- Shut-off member of a glue valve: it closes by moving up against a seat and opens 2.5 mm downward.
- Datum: the seat's lower edge at z 0, valve shut.
- Seat: 4.5 mm bore, 6 long, hardened. Glue flows down through it, round this part.
- Drive rod above: flat end at z 17.5 with an M3 thread 6 deep. It pulls with up to 90 N.
- A coil spring of 5.6 mm inside diameter surrounds this part between seat and rod.
- Below the seat lies a 6.5 mm bore with its floor at z −7.5.
- Fitted and removed from below, when the outlet is off.
- Glue at up to 5 bar, some of it filled and abrasive; many thousand strokes a day.
- 400 a year, plus spares.

Abrasive glue and constant closing call for a hard sealing face, so I turn the needle from 420 stainless, harden it and grind the cone.

The cone stands at 45° and runs from 5.6 to 3.6 mm in diameter. The seat's 4.5 mm edge meets it about halfway, which leaves room for wear on both sides. The 3.6 mm stem leaves 0.45 mm all round in the seat, and the head has the same gap in the bore below. Fully open, the head ends at z −5, still 2.5 mm above the floor.

The stem stops in a shoulder against the rod, so screwing it home sets its length. Five millimetres of M3 end enter the rod. The weakest section is the 2.3 mm thread relief: 90 N / 4.15 mm² = 22 MPa. A slot, 1 wide and 0.8 deep, takes a screwdriver from below.

The model, in OpenSCAD:

```openscad
// Needle. z from the seat's edge; the M3 end screws into the piston's rod up to its shoulder.

$fn = 96;
eps = 0.01;

FLUID_Z = 312;
NEEDLE_THREAD = 6;
NEEDLE_SLOT = [1, 0.8];
NEEDLE_HEAD = 2.5;
NEEDLE_CONE = [[2.8, -0.55], [1.8, 0.45]];  // radius and z from head to stem
SUCK_BACK = 0.5;
ROD_END = 330;
NEEDLE_SHOULDER = ROD_END - FLUID_Z - SUCK_BACK;

head = NEEDLE_CONE[0][0];
stem = NEEDLE_CONE[1][0];
z = NEEDLE_SHOULDER;
top = NEEDLE_SHOULDER + NEEDLE_THREAD - 1;

difference() {
    rotate_extrude()
        polygon([
            [0, -NEEDLE_HEAD],
            [head, -NEEDLE_HEAD],
            NEEDLE_CONE[0],
            NEEDLE_CONE[1],
            [stem, z],
            [1.15, z],
            [1.15, z + 1],
            [1.5, z + 1],
            [1.5, top - 0.4],
            [1.1, top],
            [0, top]
        ]);

    translate([-3, -NEEDLE_SLOT[0] / 2, -NEEDLE_HEAD - eps])
        cube([6, NEEDLE_SLOT[0], NEEDLE_SLOT[1] + eps]);
}
```
